- Two of these flexible members connect a stepper motor's shaft to a lead screw, one at each end of a rigid spacer. They must bend to take misalignment, yet turn without backlash.
- The two work 10.7 mm apart. The shafts may be 0.13 mm out of line.
- On one face: a hub with two M3 threads, opposite each other on a 26 mm circle, in raised pads of 7 mm diameter.
- On the other face: the spacer, with the same thread pattern and pads, turned by 90°.
- Torque: up to 0.6 N m, in both directions.
- Life: a million strokes of ten turns, so ten million turns, each flexing the part once.
- They turn inside a plastic housing whose bore is 41.8 mm at the narrower place.
- Air, with hot terminals of 110 °C nearby.
- Supply: 4,000 a year, two for each product.

Thin spring steel bends out of its plane but is stiff within it, which is what a coupling without backlash needs. The disc is laser-cut from 0.2 mm 301 stainless strip, then electropolished, because rough cut edges would start fatigue cracks.

Four 3.25 mm holes on a 26 mm circle alternate between hub and spacer. The quarter-rings between them do the bending.

An offset of 0.13 mm over 10.7 mm moves a screw 13 × 0.13 / 10.7 = 0.16 mm out of plane. Over a free length of about 13.4 mm, the bending stress is roughly 3 × 193,000 × 0.16 × 0.2 / 13.4² = 100 MPa. That is modest for spring steel, though life is to be tested.

The ring is 35 mm outside with a 17 mm bore, so the holes lie mid-width with 2.9 mm of steel on each side. At 0.6 N m each screw pulls 0.6 / (2 × 0.013) = 23 N, or 20 MPa beside a hole. The housing stays 3.4 mm away.

The part in CadQuery (millimetres):

```python
"""Disc."""

import cadquery as cq

COUPLING_PCD = 26
DISC_D, DISC_T = 35, 0.2
DISC_BORE, DISC_HOLE = 17, 3.25

result = (
    cq.Workplane("XY")
    .circle(DISC_D / 2)
    .circle(DISC_BORE / 2)
    .polarArray(COUPLING_PCD / 2, 0, 360, 4)
    .circle(DISC_HOLE / 2)
    .extrude(DISC_T)
)
```
